Four struts hold a motor plate in the middle of a fan duct, in the outflow; 12 a year. Take x from the duct axis and z from the underside of the plate, which is 3 mm thick.

Plate: a notch 14.6 wide from x = 25.2 outward, and 3.4 mm holes at x = 28, y = ±12.

Duct: bore radius 160, with a seat 32.4 wide inside a rim that stands 1.5 proud of the bore. The seat is open below, has upper corners of radius 5, and is closed by a 45° slope from z = 25 at the bore to z = 26.5 at the rim's inner face. M3 screws come from outside at y = ±10, z = 19.

The strut also holds a 3 mm pin along x at z = -32, reaching x = 40.5, for a vane lug at x = 33 to 38.5. There the vane's bar swings up to z = -15.8 within 4 mm of the centre line, -14 at 7 mm and -10.6 further out. Blades sweep down to z = 27.

Four struts share 23 N and 0.48 N m. The rotor turns at up to 8,500 rpm and must not whirl.

Strength is easy: 23/4 N over about 120 mm bends the shallow end at the duct, about 12 × 8 mm square to the beam, at only 5 MPa. The rotor's whirl sets the depth. I make the beam up to 20 mm deep but only 8 mm wide over most of its length, so that it is stiff upright and blocks little air. It is solid PETG, printed on its side so that the layers run from hub to duct.

Toward the root the underside rises by 6 mm in all, to clear the vane's bar. A 14 mm tongue fills the plate's notch, and a pad 35 mm wide and 8 mm thick lies under the plate with two threaded inserts. A post reaches down to hold the pivot pin.

Toward the duct the beam widens to 13 mm and ends in a 32 × 15 mm flange, curved to the bore and chamfered to stop under the seat's slope. Its inserts go in from the inner face, so the screws pull them against a shoulder instead of out.

The part in OpenSCAD (millimetres):

```openscad
// Strut.

$fn = 96;

EXIT_Z = 162;  // exit edge of the duct
HUB_Z = 154;  // underside of the lower motor's plate
HINGE_Z = 122;  // vane hinges
MOUNT_T = 3.04;  // the aluminium plates that carry the two motors, 0.120 inch sheet
GLUE_GAP = 0.2;
LEAD_IN = 0.5;
M3_HOLE = 3.4;
M3_INSERT = 4;
INSERT_L = 4;
SCREW_Y = 10;  // the screws of each station stand in pairs, this far to each side
BORE_R = 160;
DUCT_H = 108;
LIP_R = 9.5;
SEGMENT_ANGLE = 30;
STATION_SCREW = 11;  // the screws through leg plate, duct and strut
SEAT_PROUD = 1.5;
SEAT_GAP = 0.1;
STRUT_T = 8;
STRUT_DEPTH = 17;
TONGUE_DEPTH = 11;  // the root is shallower, over the vanes' inner cross bar
STRUT_BEND = 80;
STRUT_RISE = 18;
STRUT_FLARE = [142, 6.5];  // where it starts, half its width at the end
STRUT_FLANGE = [5.5, 32, 15];  // thickness, width, height
STRUT_FLANGE_R = 5;  // corners
STRUT_FLANGE_X = BORE_R - STRUT_FLANGE[0];
HUB_R = 35;
HUB_W = 35;
HUB_TONGUE = 14;
HUB_PAD_IN = 22;
HUB_PAD_T = 8;
HUB_NOTCH_X = 25.5;
HUB_FLARE = 50;
HUB_SCREW = [28, 12];
PIVOT_POST_L = 6;  // leaves the vane pair 1.5 of end play
PIVOT_POST_W = 8;
PIN_D = 3;
PIN_X = 26.5;
SIDES = [-1, 1];
eps = 0.01;

HUB_SCREWS = [for (side = SIDES) [HUB_SCREW[0], side * HUB_SCREW[1]]];

screw_z = EXIT_Z + STATION_SCREW - HUB_Z;
hinge = HINGE_Z - HUB_Z;
flange_screws = [for (side = SIDES) [side * SCREW_Y, screw_z]];
end = STRUT_FLANGE_X + 1;

// Arc that leaves start along +x and rises to finish
function tangent_arc(start, finish, steps = 48) =
    let (d = finish - start, r = d * d / (2 * d[1]), angle = asin(d[0] / r))
    [for (i = [0:steps]) start + r * [sin(angle * i / steps), 1 - cos(angle * i / steps)]];

module rounded_rectangle(size, r) {
    offset(r = r)
        square([size[0] - 2 * r, size[1] - 2 * r], center = true);
}

// Draws in y and z, extrudes along +x
module along_x(x, length) {
    translate([x, 0, 0])
        rotate([90, 0, 90])
            linear_extrude(length)
                children();
}

module beam() {
    top = tangent_arc([STRUT_BEND, MOUNT_T], [end, MOUNT_T + STRUT_RISE]);
    bottom = tangent_arc([STRUT_BEND, -STRUT_DEPTH], [end, screw_z - STRUT_FLANGE[2] / 2]);
    half = STRUT_T / 2;
    intersection() {
        rotate([90, 0, 0])
            linear_extrude(2 * STRUT_FLARE[1], center = true)
                polygon(concat(
                    top,
                    [for (i = [len(bottom) - 1:-1:0]) bottom[i]],
                    [[HUB_FLARE, -STRUT_DEPTH], [HUB_NOTCH_X, -TONGUE_DEPTH], [HUB_NOTCH_X, MOUNT_T]]
                ));
        // the beam widens toward its flange
        linear_extrude(2 * DUCT_H, center = true)
            polygon([
                [0, -half], [STRUT_FLARE[0], -half], [end, -STRUT_FLARE[1]],
                [end, STRUT_FLARE[1]], [STRUT_FLARE[0], half], [0, half]
            ]);
    }
}

// the tongue that lies in the hub plate's notch
module hub_tongue() {
    tongue = HUB_TONGUE / 2;
    r = 1.5;
    translate([0, 0, -TONGUE_DEPTH])
        linear_extrude(TONGUE_DEPTH + MOUNT_T)
            hull() {
                for (side = SIDES)
                    translate([HUB_NOTCH_X + r, side * (tongue - r)])
                        circle(r);
                polygon([
                    [HUB_R, -tongue], [HUB_FLARE, -STRUT_T / 2],
                    [HUB_FLARE, STRUT_T / 2], [HUB_R, tongue]
                ]);
            }
}

module hub_pad() {
    translate([0, 0, -HUB_PAD_T])
        linear_extrude(HUB_PAD_T)
            difference() {
                translate([(HUB_PAD_IN + HUB_R) / 2, 0])
                    rounded_rectangle([HUB_R - HUB_PAD_IN, HUB_W], 3);
                for (p = HUB_SCREWS)
                    translate(p)
                        circle(d = M3_INSERT);
            }
}

// post of the vanes' inner pivot
module pivot_post() {
    along_x(HUB_NOTCH_X, PIVOT_POST_L)
        hull()
            for (z = [hinge, -PIVOT_POST_W / 2])
                translate([0, z])
                    circle(d = PIVOT_POST_W);
}

module flange() {
    along_x(STRUT_FLANGE_X, STRUT_FLANGE[0] + 1)
        difference() {
            translate([0, screw_z])
                rounded_rectangle([STRUT_FLANGE[1], STRUT_FLANGE[2]], STRUT_FLANGE_R);
            for (p = flange_screws)
                translate(p)
                    circle(d = M3_HOLE);
        }
}

// the flange lies in the bore; its chamfer leads it in and stops in the seat
module bore_cut() {
    face = BORE_R - SEAT_GAP;
    crown = screw_z + STRUT_FLANGE[2] / 2;
    rotate([0, 0, -SEGMENT_ANGLE / 2])
        rotate_extrude(angle = SEGMENT_ANGLE, $fn = 720)
            polygon([
                [face, 0],
                [face + LIP_R, 0],
                [face + LIP_R, crown + LEAD_IN],
                [BORE_R - SEAT_PROUD - LEAD_IN, crown + LEAD_IN],
                [face, crown - SEAT_PROUD + SEAT_GAP]
            ]);
}

difference() {
    union() {
        beam();
        hub_tongue();
        hub_pad();
        pivot_post();
        flange();
    }
    along_x(PIN_X, PIVOT_POST_L)
        translate([0, hinge])
            circle(d = PIN_D + GLUE_GAP);
    // the screws draw these inserts against a shoulder
    along_x(STRUT_FLANGE_X - eps, INSERT_L + eps)
        for (p = flange_screws)
            translate(p)
                circle(d = M3_INSERT);
    bore_cut();
}
```
